A drone's guard hoop has bent legs of thin tube whose ends slide into a larger tube, where they are glued and also screwed. The thin walls can't hold a thread, so something inside must. The same part should close the legs' other ends against dust.

- Leg: 22 mm outside, 20.4 mm bore. Its end face is the datum, and the first 60 mm are straight and empty.
- Outer tube: 22.4 mm bore, 24 mm outside. Whatever stands out of the leg must pass this bore.
- Two tapping screws 2.9 x 9.5 enter from opposite sides, 15 mm from the datum, with their heads on the outer tube.
- The screws back up the glue when the hoop hits a wall.
- The fitter must be able to see which way the thread points.
- 480 a year.

The screws need plastic to bite in, at a set depth and direction, so the plug is a cup with a boss across it. PA12 from the powder bed forms the cross boss without slides or moulds, and takes tapping screws.

The body is 20.0 mm across, for 0.2 mm of glue all round, and 21 mm long, so it covers the 7 mm boss centred 15 mm in. A 2.3 mm pilot runs right through. Each screw passes the tube walls and cuts about 7.5 mm of thread, and the two tips stay 5 mm apart.

A 1 mm flange, 21.6 mm across, stops on the end of the leg and sets the boss's depth, yet still passes the 22.4 mm bore. A 2 mm wide slot in its face lies in line with the boss, so the fitter can turn the plug to the holes. The walls are 1.4 mm.

The part in build123d (millimetres):

```python
"""Elbow plug."""

from build123d import *

X = Vector(1, 0, 0)
Z = Vector(0, 0, 1)
TAPPING_PILOT = 2.3
BOND = 0.4  # glue gap on the diameter
PLUG_WALL = 1.4
PLUG_FLANGE = 1
ELBOW_PLUG_L = 21
POST_D = 6
ELBOW_D = 22
ELBOW_WALL = 0.8
ELBOW_END = 105
BAR_BOLT = 120


def outline(points, radius=0, mode=Mode.ADD):
    """A polygon with rounded corners, in the open sketch."""
    with BuildSketch(mode=Mode.PRIVATE) as shape:
        Polygon(*points, align=None)
        if radius:
            fillet(shape.vertices(), radius)
    face = shape.sketch.face()
    add(face if face.normal_at().Z > 0 else -face, mode=mode)


def turned(points):
    """Revolves an outline of (radius, z) about z, in the open part."""
    with BuildSketch(Plane.XZ) as section:
        outline(points)
    revolve(section.sketch, Axis.Z)


def block(x0, x1, y0, y1, z0, z1, mode=Mode.ADD):
    with Locations(((x0 + x1) / 2, (y0 + y1) / 2, (z0 + z1) / 2)):
        Box(abs(x1 - x0), abs(y1 - y0), abs(z1 - z0), mode=mode)


def peg(start, way, d, length, mode=Mode.ADD):
    add(Solid.make_cylinder(d / 2, length, Plane(start, z_dir=way)), mode=mode)


def bore(start, way, d, length):
    peg(start, way, d, length, Mode.SUBTRACT)


tube_bore = ELBOW_D - 2 * ELBOW_WALL
length = ELBOW_PLUG_L
bolt = BAR_BOLT - ELBOW_END

r = (tube_bore - BOND) / 2
with BuildPart() as plug:
    turned([(0, 0), (r, 0), (r, 0.5 - length), (r - 0.5, -length), (r - PLUG_WALL, -length), (r - PLUG_WALL, -PLUG_WALL), (0, -PLUG_WALL)])
    if bolt:
        peg((PLUG_WALL / 2 - r, 0, -bolt), X, POST_D + 1, 2 * r - PLUG_WALL)
        bore((-r, 0, -bolt), X, TAPPING_PILOT, 2 * r)
        peg((0, 0, 0), Z, ELBOW_D - BOND, PLUG_FLANGE)
        block(-r + 2, r - 2, -1, 1, 0, PLUG_FLANGE, Mode.SUBTRACT)

result = plug.part
```
